A fibre cord's pulling yarn has to be anchored to its plug without touching the glass, and this hollow post is the anchor. Measured from its front end, a moulded plastic body, 3.7 mm across at its slimmest, surrounds the first 4.4 mm, and behind that a soft sleeve with a 0.35 mm wall crimps aramid yarn onto the post, inside a boot whose bore narrows to 3.65 mm; the cord's jacket begins at 9.6 mm. A 1.3 mm tube with the fibre in it slides 1.1 mm back and forth through the middle. The post sees 44 N of pull and some twist, indoors, and 800,000 are made a year.

A crimp squeezes for years, and a plastic post would creep under it, so this is brass. At 800,000 a year I cold-form it from wire and pierce it; C260 is ductile enough for that.

The bore is 1.4 mm, which leaves the sliding tube 0.1. The shank is 2.4 mm in diameter, with at least 0.65 mm of plastic round it. A groove 0.8 wide and down to 2.1 mm locks it against pull. That is the weakest ring: 44 / 1.92 = 23 MPa. A knurl rolled ahead of the groove takes the twist, since a smooth shank could turn in the plastic there. It is straight, over the first 1.8 mm, with 24 flutes 0.1 deep, and 2.4 across its crests.

The crimp length is 2.8 mm in diameter, so that with the sleeve it comes to 3.5, plus a thin layer of yarn, and fits into the boot. It is 4.0 long and ends at 8.4 mm, short of the jacket. Two grooves, 0.8 wide and 0.15 deep, give the yarn corners to be pressed into. They are shallow enough to roll, and the rear edge is chamfered so that it doesn't cut the yarn.

The model, in FreeCAD:

```python
"""Crimp post."""

import FreeCAD as App
import Part
from FreeCAD import Vector

POST_D, POST_L, POST_BORE, SHANK_D, SHANK_L = 2.8, 4.0, 1.4, 2.4, 4.4
KEY_AT, KEY_L, KEY_D = 1.8, 0.8, 2.1  # a groove keys the shank in the plastic against pull, the knurl before it against twist
FLUTES, FLUTE_H = 24, 0.1  # of the knurl
GROOVES, GROOVE_L, GROOVE_D = (0.8, 2.4), 0.8, 2.5


def turned(points):
    """Revolve an outline of (diameter, y) about the plug's axis."""
    outline = Part.makePolygon([Vector(d / 2, y, 0) for d, y in [*points, points[0]]])
    return Part.Face(outline).revolve(Vector(0, 0, 0), Vector(0, 1, 0), 360)


def groove(y, length, d, root):
    """Outline points of a square groove in the diameter d."""
    return [(d, y), (root, y), (root, y + length), (d, y + length)]


SHANK = [(SHANK_D, 0), *groove(KEY_AT, KEY_L, SHANK_D, KEY_D), (SHANK_D, SHANK_L)]

end = SHANK_L + POST_L
post = turned([(POST_BORE, 0), *SHANK, (POST_D, SHANK_L), *[p for y in GROOVES for p in groove(SHANK_L + y, GROOVE_L, POST_D, GROOVE_D)],
               (POST_D, end - 0.2), (POST_D - 0.4, end), (POST_BORE, end)])
# Knurl: each flute is the inner half of a square that stands on its corner, centred on the shank's surface
corners = [(FLUTE_H, 0), (0, FLUTE_H), (-FLUTE_H, 0), (0, -FLUTE_H), (FLUTE_H, 0)]
square = Part.makePolygon([Vector(SHANK_D / 2 + x, 0, z) for x, z in corners])
flute = Part.Face(square).extrude(Vector(0, KEY_AT, 0))
post = post.cut([flute.rotated(Vector(0, 0, 0), Vector(0, 1, 0), i * 360 / FLUTES) for i in range(FLUTES)])

result = post
Part.show(result)
```
